In a fibre-optic plug, a small hollow post passes the cord's pull of 50 N from its aramid yarn to the plastic rear body. Measured from the post's front end, the body, a 5.5 mm square block, covers the first 5.9 mm. A spring, 2.5 mm outside and 1.8 inside, bears on the front end with up to 7 N. The yarn lies 0.1 mm thick round the rear, clamped by a sleeve of 3.2 mm bore that starts at 7.8 and closes in at 12.4. Through the middle slides a soft guide tube of 1.6 mm outside diameter, threaded in from the front. Indoor use; 1,000,000 a year.

The sleeve's bore less two layers of yarn gives an outside diameter of 3.0, and the guide tube wants a bore of 1.8. That is a plain tube, but C360 brass comes as bar, so an automatic lathe turns and knurls the post from 3 mm bar, drills it and cuts it off in one go; the plastic body is moulded round it.

Smooth brass would rely on friction, so there are four grooves, 0.8 wide and 0.15 deep. The front two fill with plastic and bear the cord's 50 N and the spring's 7, which push the same way, on 2.7 mm²: 57 / 2.7 = 21 MPa. The rear two take the yarn as the sleeve is pressed in. They leave a wall of 0.45, and the section there sees only 50 / 3.2 = 16 MPa.

Round grooves don't stop the post from turning: with them alone, only friction does when the cord is twisted. So the front 2.5 mm, short of the first groove, has a straight knurl for the plastic to grip. Its 24 notches, 0.15 deep, set 24 × 0.15 × 2.5 = 9 mm² against a turn either way. Rolling them raises the brass between, so the front is first turned to 2.9 and comes back up to 3.0. They reach in to a diameter of 2.7, which leaves the spring's 2.5 a whole face to bear on.

The flat front end doubles as the spring's seat. A 0.1 chamfer in its bore leads the guide tube in, and another outside the rear end eases the yarn over the edge. Length is 12.3, to where the sleeve closes in.

The part in FreeCAD (millimetres):

```python
"""Crimp post, along x. x = 0 is the plug's nose, so the post's front end is at 13.7."""

import FreeCAD as App
import Part
from FreeCAD import Vector

lead_in = 0.1
post_x, post_end, post_d, post_bore = 13.7, 26.0, 3.0, 1.8
groove_d, groove_w, groove_xs = 2.7, 0.8, (16.4, 18.0, 22.6, 24.2)
knurl_l, knurl_count = 2.5, 24  # at the front end: keys the post against turning in the plastic

x_axis = Vector(1, 0, 0)


def post_outside():
    post = Part.makeCylinder(post_d / 2, post_end - post_x, Vector(post_x, 0, 0), x_axis)
    end_edges = [e for e in post.Edges if e.BoundBox.XMin > post_end - 0.01]
    post = post.makeChamfer(lead_in, end_edges)
    for x in groove_xs:
        groove = Part.makeCylinder(post_d, groove_w, Vector(x, 0, 0), x_axis).cut(
            Part.makeCylinder(groove_d / 2, groove_w, Vector(x, 0, 0), x_axis)
        )
        post = post.cut(groove)
    # Straight knurl: each square's inner corner cuts a V as deep as the grooves
    r, depth = post_d / 2, (post_d - groove_d) / 2
    square = Part.makePolygon([
        Vector(post_x, r - depth, 0),
        Vector(post_x, r, -depth),
        Vector(post_x, r + depth, 0),
        Vector(post_x, r, depth),
        Vector(post_x, r - depth, 0),
    ])
    cutter = Part.Face(square).extrude(Vector(knurl_l, 0, 0))
    knurl = [
        cutter.rotated(Vector(0, 0, 0), x_axis, i * 360 / knurl_count)
        for i in range(knurl_count)
    ]
    return post.cut(knurl)


def post_passages():
    """The chamfer that leads the guide tube in, and the bore."""
    chamfer = Part.makeCone(
        post_bore / 2 + lead_in, post_bore / 2, lead_in, Vector(post_x, 0, 0), x_axis
    )
    bore = Part.makeCylinder(
        post_bore / 2, post_end - post_x - lead_in, Vector(post_x + lead_in, 0, 0), x_axis
    )
    return chamfer.fuse(bore)


result = post_outside().cut(post_passages())
Part.show(result)
```
